- Job: closes the rear of a servo motor over its brake, and carries the encoder and the power socket.
- Datum: the motor shield's rear face, on the shaft axis.
- Shield: spigot 154.9 mm across, 2.5 high. Four M6 screws pass at (76, 44), (−44, 76), (−76, −44) and (44, −76).
- Brake: 120 mm across, reaching 38.5 mm above the datum. The heads of its three M5 screws, on a 108 mm circle, reach 43.5 mm. Spare motor leads lie in a loop beside it and need about 12 mm.
- A 10 mm stub on the shaft carries the encoder's magnet. The encoder board's underside lies 56.5 mm above the datum, on three 6 mm M3 standoffs on a 50 mm circle.
- Encoder cap: 90 mm across, three M4 on a 78 mm circle.
- Power socket: 36 mm square flange, 20 mm body, M3 screws 30 mm apart both ways. It sits on the +X side, 26.5 mm up, at y = −30.
- Motor outline: 172 mm across the flats. Dusty air.
- 600 a year.

The encoder reads the shaft's angle, so this cover has to centre it as well as keep dust out. A 155 mm bore, 3 mm deep, fits the shield's spigot and does that.

At 600 a year a sand casting in A356 suits the cup shape. Turning it from solid would waste most of a block 172 mm wide.

- The room is 150 mm across, which leaves 15 mm round the brake for the leads.
- The rear face stands 50.5 mm above the joint, so that 6 mm standoffs put the board at its height. The roof is 6 mm thick, as long as the standoffs' threads. Its underside stays as cast and clears the brake's screw heads by only 1 mm, which a sand casting can lose, so the room's depth is checked from the milled joint: 44 mm at least.
- A 12 mm hole clears the 10 mm stub by 1 mm all round.
- The outline is a square with its corners cut back. The four long screws run in the solid beside the room.
- A flat is milled on one side for the socket, with a 20 mm hole into the room.

The walls have draft. The joint with its bore, the rear and the socket's flat are milled.

CAD program (build123d, mm):

```python
"""Large brake cover. z = 0 is the face of the motor's front flange; the brief's datum, the joint with the shield, lies at z = 123.5, and the rear looks along +z."""

import math
from dataclasses import dataclass
from types import SimpleNamespace as Sizes
from build123d import *

LOWER_ARM = 870
ZERO_PIN = 8
SHOULDER_ZERO = (8, 194)
ELBOW_ZERO_R = 140
LEAD = 0.5  # lead-in chamfer
DRILL_POINT = 140
PITCH = {3: 0.5, 4: 0.7, 5: 0.8, 6: 1, 8: 1.25, 10: 1.5, 12: 1.75, 14: 2, 16: 2, 20: 2.5}
CLEAR = {3: 3.4, 4: 4.5, 5: 5.5, 6: 6.6, 8: 9, 10: 11, 12: 13.5, 14: 15.5, 20: 22}
KEY_GRIP = 0.02  # a shaft's keyway is P9, and grips its key
SHOULDER_SEAT = -28
ARM_HOLE_D = 62
ARM_HOLES = [(317, -120, 22), (609, -144, 18)]
ARM_PAD_Y, ARM_PADS = -270, (345, 625)  # harness pads on the far side
ARM_HOLDER = (672, -208, 116)
ARM_BOSSES = {"shoulder": (212, -103, 72), "elbow": (LOWER_ARM - ELBOW_ZERO_R, -130, 30)}  # x, y and width of the bosses of the zero holes
HUB_PILOT, HUB_DISH, HUB_FLOOR = 4, 6, (26, 22)  # at the shoulder, at the elbow
ELBOW_SEAT = -32
CENTRE_SUN = (2, 60)
SHOULDER_PINION, ELBOW_PINION = (1.5, 18), (1, 17)
SWIVEL_RV = Sizes(d=340, flange=36, body=296, back=18, front=76, out=260, high=86, pcd=318, n=16, screw=12, bore=82, out_screw=14, crank=(2, 40), sun=CENTRE_SUN, ratio=35)
SHOULDER_RV = Sizes(d=325, flange=34, body=284, back=20, front=62, out=250, high=72, pcd=304, n=16, screw=12, bore=56, out_screw=12, crank=(1.5, 63), sun=SHOULDER_PINION, ratio=141)
ELBOW_RV = Sizes(d=221, flange=26, body=186, back=16, front=44, out=168, high=54, pcd=204, n=12, screw=10, bore=38, out_screw=8, crank=(1, 68), sun=ELBOW_PINION, ratio=161)
BEND_RV = Sizes(d=164, flange=22, body=130, back=6, front=36, out=104, high=40, pcd=148, n=12, screw=6, bore=46, out_screw=6, spigot=64, shaft=20, key=6, ratio=79)
TWIST_RV = Sizes(d=130, flange=28, body=104, back=8, front=34, out=94, high=39, pcd=117, n=12, screw=6, bore=30, out_screw=6, spigot=50, shaft=14, key=5, ratio=59)
LARGE = Sizes(name="Large", flange=180, body=172, lobe=112, pilot=114.3, pcd=200, bolt=12, tie=(76, 44), tie_screw=6, stator=160, gap=116, rotor=42, front=6207, rear=6005, spring=(39.2, 46.6, 0.6),
              seal=(35, 52, 7), end=32, tip=-70, key=(10, 32), end_screw=8, brake=120, brake_room=150, brake_bore=20, brake_key=(6, 14), socket=20, plug=26, socket_flange=36, socket_y=-30, leads=66, connector="M23 6")
JOINT_Z = 123.5
SOCKET_Z = 150
COVER_Z = 174
CAP_D = 90
BOARD_PCD = 50
X, Y, Z = Vector(1, 0, 0), Vector(0, 1, 0), Vector(0, 0, 1)


def facing(way, at=(0, 0, 0), x_dir=None):
    return Plane(origin=at, x_dir=x_dir or (Y if abs(way.X) > 0.9 else X), z_dir=way)


def polar(radius, angle):
    return radius * math.cos(math.radians(angle)), radius * math.sin(math.radians(angle))


def on(plane, points, z=0):
    return [plane.from_local_coords((x, y, z)) for x, y in points]


def bolt_circle(pcd, count, start=None):
    return [polar(pcd / 2, (180 / count if start is None else start) + k * 360 / count) for k in range(count)]


def corners(width, depth, x=0, y=0):
    return [(x + i * width / 2, y + j * depth / 2) for i, j in ((-1, -1), (1, -1), (1, 1), (-1, 1))]


def outline(points):
    """A polygon; a third number rounds that corner."""
    with BuildSketch() as sketch:
        with BuildLine():
            Polyline(*[p[:2] for p in points], close=True)
        make_face()
        for x, y, radius in (p for p in points if len(p) == 3):
            fillet(sketch.vertices().sort_by_distance((x, y, 0))[0], radius)
    return sketch.sketch


def revolved(points, plane=Plane.XY):
    """A half section of (radius, z) turned about the plane's normal."""
    with BuildPart() as part:
        with BuildSketch(Plane(plane.origin, plane.x_dir, -plane.y_dir)):
            add(outline(points))
        revolve(axis=Axis(plane.origin, plane.z_dir))
    return part.part


def rod(d, z0, z1, plane=Plane.XY):
    return revolved([(0, z0), (d / 2, z0), (d / 2, z1), (0, z1)], plane)


def slab(sketch, z0, z1, plane=Plane.XY):
    with BuildPart() as part:
        with BuildSketch(plane.offset(z0)):
            add(sketch)
        extrude(amount=z1 - z0)
    return part.part


def tapered(sections, plane=Plane.XY):
    """A ruled loft through (z, sketch) pairs."""
    with BuildPart() as part:
        for z, sketch in sections:
            with BuildSketch(plane.offset(z)):
                add(sketch)
        loft(ruled=True)
    return part.part


@dataclass
class Cut:
    kind: str  # face, seat, pocket, groove, drill, ream, tap or keyway
    at: list  # points on the finished face
    way: Vector  # out of the metal
    d: float
    depth: float = 0
    over: float = 0  # metal above the face that goes too
    length: float = 0  # of an oblong face or a keyway
    island: float = 0  # a spigot that a face leaves standing
    rise: float = 0  # that spigot's height
    bore: float = 0  # in which a groove lies
    bevel: float = 0  # round a pocket's mouth
    pitch: float = 0
    jig: bool = False  # in a jig the drill has a point of 118 degrees, and the reamer goes down to it

    def __post_init__(self):
        self.at = [Vector(p) for p in (self.at if isinstance(self.at, list) else [self.at])]
        if self.kind == "tap":
            self.pitch = self.pitch or PITCH[self.d]

    @property
    def drill(self):
        """Diameter and full depth of the drilled hole."""
        return {"tap": (round(self.d - self.pitch + 0.01, 1), self.depth + 2 * self.pitch), "ream": (self.d - 0.2, self.depth + 1)}.get(self.kind, (self.d, self.depth))

    @property
    def slot(self):
        return self.d - KEY_GRIP

    def room(self):
        r = self.d / 2
        if self.kind == "keyway":
            with BuildSketch() as slot:
                SlotOverall(self.length, self.slot, rotation=90)
            return slab(slot.sketch, -self.depth, 1)
        if self.kind == "face" and self.length:
            return slab(outline(corners(self.length, self.d)), 0, self.over)
        if self.kind == "face":
            edge = self.island / 2
            middle = [(0, self.rise), (edge - LEAD, self.rise), (edge, self.rise - LEAD), (edge, 0)] if edge else [(0, 0)]
            return revolved([*middle, (r, 0), (r, self.over), (0, self.over)])
        if self.kind == "seat":
            return revolved([(0, -self.depth), (r, -self.depth), (r, -LEAD), (r + LEAD, 0), (0, 0)])
        if self.bevel:
            return revolved([(0, -self.depth), (r, -self.depth), (r, -self.bevel), (r + self.bevel + self.over, self.over), (0, self.over)])
        if self.kind in ("pocket", "groove"):
            return rod(self.d, -self.depth, self.over)
        core, deep = self.drill
        tip, end = (118, deep) if self.jig else (DRILL_POINT, self.depth)
        step = [(core / 2, -end)] * (end < deep) + [(r, -end)] * (core < self.d)
        return revolved([(0, -deep - core / 2 / math.tan(math.radians(tip / 2))), (core / 2, -deep), *step, (r, self.over), (0, self.over)])


def machine(cuts):
    """Takes the features from the piece that is being built."""
    for cut in cuts.values():
        room = cut.room()
        with Locations(*[facing(cut.way, p).location for p in cut.at]):
            add(room, mode=Mode.SUBTRACT)


def faced(at, way, d, over=12, **more):
    return Cut("face", at, way, d, over=over, **more)


def zero_hole(at, way, jig=True):
    return Cut("ream", at, way, ZERO_PIN, 7, over=1, jig=jig)


def output_holes(unit):
    """The screws of a reducer's output; a solid carrier has them in three groups between its cranks."""
    if unit is SHOULDER_RV or unit is ELBOW_RV:
        outer, inner = (108, 82) if unit is SHOULDER_RV else (72, 55)
        return [polar(r, group + a) for group in (60, 180, 300) for r, a in ((outer, -18), (outer, 0), (outer, 18), (inner, 9), (inner, -9))]
    if unit is BEND_RV or unit is TWIST_RV:
        radius, angles = (43, (45, 75, 105, 135)) if unit is BEND_RV else (38, (50, 70, 110, 130))
        return [polar(radius, half + a) for half in (0, 180) for a in angles]
    return bolt_circle(215, 12) if unit is SWIVEL_RV else bolt_circle(104, 10)


ARM_HUBS = {"shoulder": (facing(Y, (0, SHOULDER_SEAT - SHOULDER_RV.high, 0)), SHOULDER_RV, HUB_FLOOR[0], 141),
            "elbow": (facing(Y, (LOWER_ARM, ELBOW_SEAT - ELBOW_RV.high, 0)), ELBOW_RV, HUB_FLOOR[1], 108)}  # carrier's face, reducer, floor, outer radius
ARM_CLIPS = [(ARM_PADS[0] - 10, ARM_PAD_Y, 20), (ARM_PADS[1] + 10, ARM_PAD_Y, 20)]
DUCT_SCREWS = [(x, ARM_PAD_Y, z) for x in (ARM_PADS[0] + 10, ARM_PADS[1] - 10) for z in (-47, 47)]
ARM_CUTS = {"core holes": Cut("pocket", ARM_HOLES, Y, ARM_HOLE_D, 28, over=4.5, bevel=4),
            **{end + " zero boss": faced((x, y, 0), Y, d + 22, 6) for end, (x, y, d) in ARM_BOSSES.items()},
            "shoulder zero": Cut("ream", (SHOULDER_ZERO[1], ARM_BOSSES["shoulder"][1], -SHOULDER_ZERO[0]), Y, 12, 12, jig=True),
            "elbow zero": zero_hole((*ARM_BOSSES["elbow"][:2], 0), Y)}
for end, (hub, unit, floor, radius) in ARM_HUBS.items():
    ARM_CUTS |= {end + " hub face": faced(hub.offset(HUB_PILOT).origin, Y, 2 * radius + 8),
                 end + " pilot": Cut("seat", hub.offset(HUB_PILOT).origin, Y, unit.out, HUB_PILOT),
                 end + " pinion room": Cut("pocket", hub.origin, Y, 40, 11),
                 end + " screws": Cut("drill", on(hub, output_holes(unit)), Y, CLEAR[unit.out_screw], floor + 1),
                 end + " screw floor": faced(hub.offset(-floor).origin, -Y, unit.out - 8, 5),
                 end + " grease": Cut("tap", on(hub, [polar(32, 120), polar(32, 240)], HUB_DISH - floor), -Y, 6, floor + 7)}
ARM_CUTS |= {"harness pads": faced([(x, ARM_PAD_Y, 0) for x in ARM_PADS], -Y, 130, length=60),
             "clips": Cut("tap", ARM_CLIPS, -Y, 6, 12),
             "duct screws": Cut("tap", DUCT_SCREWS, -Y, 5, 10),
             "holder boss": faced(ARM_HOLDER, Z, 60, 6),
             "holder screw": Cut("tap", ARM_HOLDER, Z, 10, 18)}


def lobes(size, less):
    """A motor's section: square, with its corners taken away for the flange screws."""
    with BuildSketch() as sketch:
        for turn in (0, 90):
            RectangleRounded(size.body - 2 * less, size.lobe - 2 * less, 6, rotation=turn)
        Circle(size.body / 2 - 1 - less)
    return sketch.sketch


def tie_screws(size):
    x, y = size.tie
    return [(x, y), (-y, x), (-x, -y), (y, -x)]


def cover_pilot(size):
    """It centres the brake cover, and with it the encoder, on the shaft."""
    return size.brake_room + 5


CAP_SCREWS = bolt_circle(CAP_D - 12, 3)


def socket_face(size):
    return facing(X, (size.body / 2 - 3, size.socket_y, SOCKET_Z), Z)


def socket_screws(size):
    return corners(size.socket_flange - 6, size.socket_flange - 6)


def brake_cover_cuts(size):
    return {"joint face": faced((0, 0, JOINT_Z), -Z, 1.3 * size.body),
            "pilot": Cut("seat", (0, 0, JOINT_Z), -Z, cover_pilot(size), 3),
            "rear face": faced((0, 0, COVER_Z), Z, 1.3 * size.body, 5),
            "shaft hole": Cut("drill", (0, 0, COVER_Z), Z, 12, 8),
            "tie screws": Cut("drill", on(Plane.XY, tie_screws(size), COVER_Z), Z, CLEAR[size.tie_screw], COVER_Z - JOINT_Z + 0.5),
            "cap screws": Cut("tap", on(Plane.XY, CAP_SCREWS, COVER_Z), Z, 4, 8),
            "standoffs": Cut("tap", on(Plane.XY, bolt_circle(BOARD_PCD, 3, 0), COVER_Z), Z, 3, 8),
            "socket spot": faced(socket_face(size).origin, X, int(1.4 * size.socket_flange), 5),
            "lead hole": Cut("drill", socket_face(size).origin, X, size.socket, 22),
            "socket screws": Cut("tap", on(socket_face(size), socket_screws(size)), X, 3, 8)}


def brake_cover_skin(size):
    return tapered([(JOINT_Z - 2, lobes(size, 0.6)), (COVER_Z + 2, lobes(size, 1.8))])


def cup_core(radius, mouth, floor):
    """The room in a cup, and its print below the mouth."""
    return revolved([(0, mouth - 20), (radius, mouth - 20), (radius + 1, mouth), (radius, floor, 3), (0, floor)])


def brake_cover_core(size):
    return cup_core(size.brake_room / 2, JOINT_Z - 2, COVER_Z - 6)


def point(frame, *at):
    return [round(v, 4) for v in (frame * Pos(Vector(*at))).position]


def toward(frame, way):
    return [round(v, 7) for v in (frame * Pos(way)).position - frame.position]


def end(copy, by, frame, at=(0, 0, 0), out=Z, row=Y, **more):
    return {"on": copy, "by": by, "at": point(frame, at), "out": toward(frame, out), "row": toward(frame, row), **more}


size = LARGE

with BuildPart() as cover:
    add(brake_cover_skin(size))
    add(brake_cover_core(size), mode=Mode.SUBTRACT)
    machine(brake_cover_cuts(size))

result = cover.part
```
